Needed once a year, this part links three rubber mounts to the tubular stem that carries a charging robot's connector, indoors. The mounts touch its rear face on a 43 mm circle at 90°, 210° and 330° and have M6 threads only 6 mm deep; the stem, 56 mm across with a 30 mm bore, meets its front with M4 screws on the same circle at 30°, 150° and 270°. A fixed 16 mm pin passes through the middle while the disc tilts 5° about a point 7.5 mm behind its rear face, a small bracket needs two M3 threads at the rear, 33 mm below the axis and 12 mm apart, and the joint takes 100 N of pull with 7 N·m of bending.

The shallow threads in the mounts decide the screws. Heads sunk 10 mm into a 20 mm disc leave 10 mm to clamp, so a standard M6 × 16 reaches the full 6 mm of thread. Nothing is left beyond it, so each screw must be checked for bottoming. The stem then covers the heads. Bending and pull together load the worst screw with about 7 / (1.5 × 0.0215) + 33 = 250 N.

A 3 mm spigot, 29.94 mm across, centres the stem, so its screws only clamp. The 25 mm bore clears the pin: at the spigot's tip the 5° tilt moves it 2.7 mm, which leaves 1.8 mm.

The bracket's screws lie outside the stem's radius, and a 76 mm disc keeps 3 mm of metal round them. Everything that must be concentric is turned from 6061-T6 bar; drilling follows. A shallow groove runs round the rim.

The model, in build123d:

```python
"""Wrist disc."""

import math
from build123d import *

CUT = Mode.SUBTRACT
Z = Vector(0, 0, 1)
CLEAR = {3: 3.4, 4: 4.5, 5: 5.5, 6: 6.6, 8: 9}
COUNTERBORE = {3: 6.2, 4: 7.8, 5: 9.5, 6: 11, 8: 14}
LEAD = 0.5  # lead-in chamfer of the spigot
DISC_T = 20
STEM_BORE = 30
STEM_PCD = 43
MOUNT_SUNK = 10
DISC_BORE = 25
STEADY_SCREWS = [(-6, -33), (6, -33)]


def ring(count, pcd, first=0):
    """Points on a pitch circle."""
    turns = [math.radians(first + 360 * k / count) for k in range(count)]
    return [(pcd / 2 * math.cos(a), pcd / 2 * math.sin(a)) for a in turns]


def on_z(points, z):
    return [(x, y, z) for x, y in points]


def facing(point, way):
    """The place at a point whose Z axis looks along way."""
    return Plane(origin=point, z_dir=way).location


def bosses(d, points, way, length, mode=Mode.ADD):
    with Locations(*[facing(p, way) for p in points]):
        Cylinder(d / 2, length, align=(Align.CENTER, Align.CENTER, Align.MIN), mode=mode)


def holes(d, points, way, depth, lead=0):
    """Holes from the points along way; tapped ones have their major diameter."""
    bosses(d, points, way, depth, CUT)
    if lead:
        with Locations(*[facing(p, way) for p in points]):
            Cone(d / 2 + lead, d / 2, lead, align=(Align.CENTER, Align.CENTER, Align.MIN), mode=CUT)


def counterbores(size, points, way, depth, sunk):
    holes(CLEAR[size], points, way, depth)
    holes(COUNTERBORE[size], points, way, sunk)


def turned(*steps, mode=Mode.ADD):
    """A body of revolution about Z through (diameter, z) corners."""
    with BuildSketch(Plane.XZ, mode=Mode.PRIVATE) as half:
        Polygon((0, steps[0][1]), *[(d / 2, z) for d, z in steps], (0, steps[-1][1]), align=None)
    revolve(half.sketch, Axis.Z, mode=mode)


spigot = STEM_BORE - 0.06
with BuildPart() as disc:
    turned((74, 0), (76, 1), (76, 12), (74, 12), (74, 14), (76, 14), (76, DISC_T - 1), (74, DISC_T), (spigot, DISC_T), (spigot, DISC_T + 3 - LEAD), (spigot - 1, DISC_T + 3))
    holes(DISC_BORE, [(0, 0, 0)], Z, DISC_T + 3)
    counterbores(6, on_z(ring(3, STEM_PCD, 90), DISC_T), -Z, DISC_T, MOUNT_SUNK)
    holes(4, on_z(ring(3, STEM_PCD, 30), DISC_T), -Z, 12)
    holes(3, on_z(STEADY_SCREWS, 0), Z, 9)

result = disc.part
```
